Each upper link that keeps a truck's lifting fork frame upright turns on a 25 mm pin. This lug holds the pin's inner end and is welded to the frame's heel wall. Measured from the pin's axis:
- Heel wall: upright face 149 mm behind.
- Width along the pin: 12 mm is free for the lug, with the link 37 mm further out.
- The pin is locked by an M6 × 25 cap screw that enters from the front, at the middle of the lug's width.
- Stay behind the plane of the tower's front wall, which comes within 37 mm in front at half lift.
- An inductive switch, 12 mm across with a range of 4 mm, must see the lug at the top of the lift. Its face then stands 28 mm above and 43 mm behind the axis.
- Load: 3.8 kN along the link, up to 35° from level.
- 1,000 a year.

The load is small but stands 149 mm from the wall, so the shape is a bracket that deepens toward its weld. A 12 mm S355 plate is cut by laser. It is 52 mm high round the pin and 96 at the wall. The upright part of the load, 2.2 kN, bends the foot with about 330 N m. Adding the level part, that is near 24 MPa.

The top edge runs straight and level from pin to wall, 26 mm above the axis. That makes it the switch's target as well, with a 2 mm gap, and saves a separate flag.

In front the edge is also 26 mm from the axis. A 6.6 mm hole goes in from there to the pin for the lock screw. With its 6 mm head the screw reaches 32 mm, inside the 37 available. The pin hole is drilled and reamed to 25 after welding, in line with its partner, because weld shrinkage would spoil a finished one.

CAD program (build123d, mm):

```python
"""Link lug. Bears the inner end of the link pin, whose axis is at x = 1302, y = 506. Here x runs back to the heel wall, y up and z along the pin."""

import math
from build123d import *

FORK_FACE = 1461
LUG = 12
CLEAR = {3: 3.4, 4: 4.5, 5: 5.5, 6: 6.6, 8: 9, 10: 11, 12: 13.5}  # ISO 273 clearance holes
HEEL_T = 10
HEEL_Y = FORK_FACE - HEEL_T
LEVER_AT = (1302, 56)
LINK_RISE = 450
PIN_D = 25
LUG_R = 26
CUT = Mode.SUBTRACT


def sin(angle):
    return math.sin(math.radians(angle))


def cos(angle):
    return math.cos(math.radians(angle))


def outline(points):
    """A face through the points; a third number rounds that corner."""
    face = Face(Wire.make_polygon([p[:2] for p in points]))
    for x, y, radius in (p for p in points if len(p) == 3):
        face = face.fillet_2d(radius, [face.vertices().sort_by_distance((x, y, 0))[0]])
    return face if face.normal_at().Z > 0 else -face


def holes(points, d):
    """In a sketch: round holes."""
    with Locations(*points):
        Circle(d / 2, mode=CUT)


def bore(at, along, d, depth):
    """In a part: a plain hole from a point."""
    add(Solid.make_cylinder(d / 2, depth, Plane(at, z_dir=along)), mode=CUT)


def lock_hole(centre, angle, seat, thick):
    """In a flat plate: the way of a pin's lock screw, in from the edge that lies so far from the pin."""
    bore((*centre, thick / 2), (cos(angle), sin(angle), 0), CLEAR[6], seat + 1)


y, z = LEVER_AT[0], LEVER_AT[1] + LINK_RISE
with BuildPart() as lug:
    with BuildSketch():
        add(outline([(y - LUG_R, z - LUG_R, 18), (y + LUG_R, z - LUG_R, 40), (HEEL_Y, z - 70), (HEEL_Y, z + LUG_R), (y - LUG_R, z + LUG_R, 18)]))
        holes([(y, z)], PIN_D)
    extrude(amount=LUG)
    lock_hole((y, z), 180, LUG_R, LUG)

result = lug.part
```
